Somebody will try to unscrew a damping needle while the cylinder is under pressure. Your part has to stop it, for good.

The needle sits in an aluminium cap. From the cap's face, the hole is 8 mm H7 and 4 mm deep, then narrows to 6.5 mm. The needle has a 4.2 mm neck toward the face and a 6.4 mm head behind it. When fully open, the head stops 4 mm below the face and the neck is flush with it. At 12 bar, air pushes on the needle with 40 N, and the user's screwdriver adds to that through the needle's M4 x 0.5 thread. The neck must turn freely, and the screwdriver must find its slot. Nothing may stand out. The part is fitted last and never removed. Damp air, -20 to 80 °C. Quantity: 40,000 a year.

The screwdriver pushes far harder than the air. With friction of 0.15, a firm twist of 500 N mm works against lever arms of 0.08 mm for the thread's pitch, 0.32 mm for its friction and 0.41 mm for the friction under the head: 500 / 0.81 = about 620 N. The part must hold well over that in a plain hole and never come out. I choose a press fit, but only a push-out test can show that it is enough. A circlip would need a groove and could be removed.

I turn a ring from C360 brass, knurl it and plate it with nickel against damp. Over the knurl it measures 8.08 mm, 0.08 mm more than the hole. It is 4 mm long, so it seats on the step and ends flush. A small chamfer at the inner end starts it straight.

The 4.5 mm hole leaves 0.15 mm round the needle's neck and overlaps the 6.4 mm head by 0.95 mm on each side. At the face the hole opens to 6.5 mm over 1 mm, which guides the screwdriver to the slot. The push-out force of the knurl has to be tested, with the smallest ring in the largest hole: it must reach at least 1000 N.

The model, in FreeCAD:

```python
"""Needle retainer."""

import FreeCAD as App
import Part
from FreeCAD import Vector

RETAINER_D, RETAINER_HOLE, RETAINER_SINK = 8, 4.5, 6.5
RETAINER_L, RETAINER_TIGHT = 4, 0.08  # knurled


def section(points):
    """A closed outline; on the XZ plane it is the half section of a round piece."""
    outline = [Vector(x, 0, z) for x, z in points]
    return Part.Face(Part.makePolygon(outline + outline[:1]))


RETAINER_FIT = RETAINER_D + RETAINER_TIGHT
RETAINER = [(d / 2, z) for d, z in [
    (RETAINER_SINK, 0), (RETAINER_FIT, 0), (RETAINER_FIT, 0.3 - RETAINER_L), (RETAINER_FIT - 0.3, -RETAINER_L),
    (RETAINER_HOLE, -RETAINER_L), (RETAINER_HOLE, (RETAINER_HOLE - RETAINER_SINK) / 2)]]

retainer = section(RETAINER).revolve(Vector(0, 0, 0), Vector(0, 0, 1), 360)

result = retainer
Part.show(result)
```
